Upper skin, right half, for the horseshoe box that carries a subsea saw's wire pulleys; the left half mirrors it. Datum: centreline, and the drive spindle's axis for y, rearward.

- Drive housing at (715, 0), underneath: six M8 on 132 mm; its 112 mm cap passes through.
- Idler arm: 25 mm pin at (426.5, 1203). The idler's 112 mm cap, 210 mm from the pin, swings from 33 to 57 degrees forward of x.
- Tension link: 14 mm bush at (728.4, 462).
- Post spigots, 22 mm: (90, 1060), (290, 982), (65, 1315), (245, 1315).
- Guards, M8: four evenly from (917, 319) to (889, 858); two at (140, 1399) and (420, 1399).

Pipe of 934 mm enters from the front. A lifting arm on the centreline reaches y = 1,000. Stay within x = 1,100. The wire pulls the housing with 6 kN. The cutting table takes 3.0 x 1.5 m. Sea water; 24 halves a year.

A whole skin would measure about 1,900 x 1,527 mm and overhang the table, so it is cut as two halves and welded on the centreline. Every hole goes straight through, so the left half is the same piece turned over. One laser program serves both.

The material is 10 mm 6061-T6, which can be welded to the box's walls and posts and holds M8 threads for the guards. The throat is 970 mm wide, 18 mm a side round the pipe. Its half round of 485 mm radius ends at y = 1,015, behind the lifting arm.

The drive's cap passes a 114 mm hole, and the housing's screws sit round it. The idler's cap needs a curved slot. I draw it round three positions of a 122 mm circle along the swing, which leaves at least 3 mm everywhere. The post holes are 22.5 mm, so the spigots can be welded from above. The half also has two larger openings and a 56 mm hole.

The model, in FreeCAD:

```python
"""Bow top. The right half; turned over, it is the left.
Here y = 0 lies 10 mm in front of the drive spindle's axis, so each y is 10 more than in the brief."""

import math
import FreeCAD as App
import Part
from FreeCAD import Vector

CLEAR = {6: 6.6, 8: 9, 10: 11, 12: 13.5, 16: 17.5}
EDGE_BREAK = 0.4  # at 45 degrees on cut edges, for hands, hoses and the powder coat
PIN_D = 25
CARRIAGE_Z = 890
CARRIAGE_T = 25
BOW_Z = CARRIAGE_Z + CARRIAGE_T
BOW_T = 10
BOW_GAP = 75
BOW_ROOF = BOW_Z + BOW_T + BOW_GAP
THROAT_R = 485
THROAT_Y = 540
BOW_FRONT = -92
BOW_X = 892
BOW_REAR = 1435
THROAT = [(0, THROAT_Y + THROAT_R), (THROAT_R, THROAT_Y + THROAT_R, THROAT_R), (THROAT_R, BOW_FRONT, 15), (BOW_X, BOW_FRONT, 15)]
BOW_POSTS = [(90, 1070), (290, 992), (65, 1325), (245, 1325)]
POST_SPIGOT = 22
SIDE_OPENING = [(820, 450, 15), (820, 885, 15), (715, 740, 250), (572, 700, 10), (690, 525, 200)]
REAR_OPENING, SIGHT_HOLE = (202, 1235, 124, 130), (615, 400, 56)
SIDE_GUARD, REAR_GUARD = (720, 105, 0), (1120, 165, 55)  # length, width of the top, cut of its corners
GUARD_AT = (937, 600)
GUARD_ANGLE = 3
GUARD_T = 3
GUARD_GAP = 8
GUARD_SCREW = 34
DRIVE, IDLER = (715, 10), (585, 1075)
CAP_D = 112
HOUSING_PCD = 132
ARM_ANGLE = -41
ARM_R = 210
ARM_L = 400
ARM_SWING = 8
ARM_TAKE_UP = 4.5  # degrees outward that the springs follow by themselves, closing the set-up gap: 44 mm of stretch, wear and bedding
ARM_SET = (3.5, 5.5)  # degrees outward and inward with the nuts, for loops 34 mm longer (stretched) to 53 mm shorter (two beads cut out)
ARM_INMOST = 16  # degrees inward on the sleeve's stop with the shortest loop, where the link's lever is shortest
TRUNNION_Y = 472
TRUNNION_PIN = 12
TRUNNION_BUSH = (TRUNNION_PIN, 14, 20, 9, 1)  # bore, outside, flange, length, the flange's thickness


def polar(r, degrees, about=(0, 0)):
    return (about[0] + r * math.cos(math.radians(degrees)), about[1] + r * math.sin(math.radians(degrees)))


def ring_of(count, diameter, first=0, about=(0, 0)):
    return [polar(diameter / 2, first + 360 * k / count, about) for k in range(count)]


ARM_PIVOT = polar(-ARM_R, ARM_ANGLE, IDLER)
ARM_TIP = polar(ARM_L, ARM_ANGLE, ARM_PIVOT)
LINK_X = ARM_TIP[0]
HOUSING_SCREWS = ring_of(6, HOUSING_PCD, about=DRIVE)


def guard_place(side):
    """The side guards, and with side 0 the rear one."""
    if not side:
        return App.Placement(Vector(0, BOW_REAR + GUARD_GAP, BOW_ROOF - GUARD_T), App.Rotation(Vector(0, 0, 1), 90))
    angle = GUARD_ANGLE if side > 0 else 180 - GUARD_ANGLE
    return App.Placement(Vector(side * GUARD_AT[0], GUARD_AT[1], BOW_ROOF - GUARD_T), App.Rotation(Vector(0, 0, 1), angle))


def guard_screws(guard):
    return [(-GUARD_SCREW, k * guard[0] / 8) for k in (-3, -1, 1, 3)]


def on_guard(side, x, y):
    p = guard_place(side).multVec(Vector(x, y, 0))
    return (p.x, p.y)


def corner(before, at, after):
    """Where the radius of a corner (x, y, r) starts, its middle and its end."""
    a, b, c = (Vector(p[0], p[1], 0) for p in (before, at, after))
    if len(at) < 3:
        return b, None, b
    u, v = (a - b).normalize(), (c - b).normalize()
    half = math.acos(u.dot(v)) / 2
    length = at[2] / math.tan(half)
    return b + u * length, b + (u + v).normalize() * (at[2] * (1 / math.sin(half) - 1)), b + v * length


def joined(arcs):
    """The face inside arcs (start, middle, end) and the lines between them."""
    edges = []
    for (start, middle, end), following in zip(arcs, arcs[1:] + arcs[:1]):
        if middle is not None:
            edges.append(Part.Arc(start, middle, end).toShape())
        if (following[0] - end).Length > 0.001:
            edges.append(Part.LineSegment(end, following[0]).toShape())
    return Part.Face(Part.Wire(edges))


def outline(corners):
    """A polygon; a third number rounds that corner."""
    return joined([corner(corners[k - 1], at, corners[(k + 1) % len(corners)]) for k, at in enumerate(corners)])


def wraps(circles):
    """The arcs of a band laid anticlockwise round circles (x, y, r); it passes inside those of negative radius."""
    normals = [math.degrees(math.atan2(b[1] - a[1], b[0] - a[0]) - math.acos((a[2] - b[2]) / math.dist(a[:2], b[:2]))) for a, b in zip(circles, circles[1:] + circles[:1])]
    sweeps = [(normals[k] - normals[k - 1]) % math.copysign(360, c[2]) for k, c in enumerate(circles)]
    return [tuple(Vector(*polar(c[2], normals[k - 1] + sweeps[k] * f, c), 0) for f in (0, 0.5, 1)) for k, c in enumerate(circles)]


def cut_edges(piece):
    """The edges that the plate has so far on its two outer faces."""
    return [e for e in piece.Edges if abs(e.CenterOfMass.z - BOW_T / 2) > BOW_T / 4]


def holes(places, radius):
    return [Part.makeCylinder(radius, BOW_T + 2, Vector(x, y, -1)) for x, y in places]


BOW_EDGE = [on_guard(1, -GUARD_GAP, s * SIDE_GUARD[0] / 2 + s * 60) for s in (-1, 1)]
TOP_GUARD_SCREWS = [on_guard(1, *p) for p in guard_screws(SIDE_GUARD)] + [on_guard(0, *p) for p in guard_screws(REAR_GUARD)[:2]]

# The plate is welded from halves, being wider than the laser's table
plate = outline(THROAT + [(*BOW_EDGE[0], 100), (*BOW_EDGE[1], 100), (860, 1290, 200), (660, BOW_REAR, 200), (0, BOW_REAR)]).extrude(Vector(0, 0, BOW_T))

x, y, width, length = REAR_OPENING
openings = [
    outline(SIDE_OPENING),
    outline([(x + i * width / 2, y + j * length / 2, 15) for i, j in ((-1, -1), (1, -1), (1, 1), (-1, 1))]),
    joined(wraps([(*polar(ARM_R, a, ARM_PIVOT), CAP_D / 2 + 5) for a in (ARM_ANGLE - ARM_INMOST, ARM_ANGLE - ARM_SWING / 2, ARM_ANGLE + ARM_TAKE_UP + ARM_SET[0])])),
]
plate = plate.cut(
    [face.extrude(Vector(0, 0, BOW_T)) for face in openings]
    + holes([SIGHT_HOLE[:2]], SIGHT_HOLE[2] / 2)
    + holes([DRIVE], CAP_D / 2 + 1)
    + holes(BOW_POSTS, POST_SPIGOT / 2 + 0.25)
)
plate = plate.makeChamfer(EDGE_BREAK, cut_edges(plate))
plate = plate.cut(
    holes(HOUSING_SCREWS, CLEAR[8] / 2)
    + holes(TOP_GUARD_SCREWS, 8 / 2)  # M8
    + holes([ARM_PIVOT], PIN_D / 2)
    + holes([(LINK_X, TRUNNION_Y)], TRUNNION_BUSH[1] / 2)
)

result = plate
Part.show(result)
```
